- Stops a motor shaft when power fails, by sliding into the path of a toothed star. Six to an arm, 6,000 a year.
- Datum: the face of a plate; z away from it, along the slide.
- Plate: 4 mm hole, which guides from z -0.7 to -3 at least; free room behind ends at z -6.
- Bracket: underside at z 6.3, 4 mm hole up to z 8.3, wider beyond.
- Star: 1.5 mm thick, z 4.4 to 5.9. Its teeth reach from 23.4 to 26.6 mm radius about the shaft; the slide's axis is at 29 mm.
- Spring: 4.6 mm inside, 5.2 outside, stands in the plate and pushes with 0.5 to 1 N toward the star.
- Solenoid: its rod pushes back from the far end and stops at z 8.3. Stroke 2.5 mm. It starts with 1.8 N hot to 2.5 N cold, after the motor has backed the tooth away.
- A caught tooth pushes sideways with about 70 N.
- Works in any attitude, nearly dry.

A plain stem at 29 mm radius would miss the teeth, so a collar does the catching. It is 10 mm across and reaches in to 24 mm radius, 2.6 mm past the tips. It is 2 mm thick. Released, it lies at z 1.8 to 3.8, which is 0.6 mm short of the star. After 2.5 mm it stops against the bracket and covers the star's whole thickness. The spring pushes on its underside.

The stem is 3.96 mm thick, for 0.04 mm of play, and 13.3 mm long over all. Both ends stay in their guides through the whole stroke, so 70 N can't tip it over. Over about 9 mm between the guides that bends the stem with some 120 N mm, or 20 MPa. The same 70 N holds the pin fast: at a friction of 0.15 the guides and the tooth each resist with 10.5 N, 21 N together, and the solenoid has 2.5 N at most. So the motor must back the tooth away before the solenoid pushes.

It is turned from 42CrMo4 from both ends and hardened to 50 HRC, since teeth strike the collar. Both ends of the stem are then ground, because a spring of 0.5 N leaves no room for a rough slide.

The part in CadQuery (millimetres):

```python
"""Brake pin. Slides in the rear plate and in the bracket; stock is what the stem's diameter keeps for grinding, and 0 gives the finished pin."""

import cadquery as cq

SLIP = 0.04
LEAD_IN = 0.3
PIN_D = 4
PIN_ENDS = (-5, 8.3)
PIN_COLLAR_D = 10
PIN_COLLAR_T = 2
PIN_GAP = 1.8

stock = 0

(low, high), stem, collar = PIN_ENDS, (PIN_D - SLIP + stock) / 2, PIN_COLLAR_D / 2

flange = (
    cq.Workplane("XY")
    .workplane(offset=PIN_GAP)
    .circle(collar)
    .extrude(PIN_COLLAR_T)
    .faces(">Z")
    .edges()
    .chamfer(0.2)
)

pin = (
    cq.Workplane("XY")
    .workplane(offset=low)
    .circle(stem)
    .extrude(high - low)
    .faces("<Z or >Z")
    .edges()
    .chamfer(LEAD_IN)
    .union(flange)
)

result = pin
```
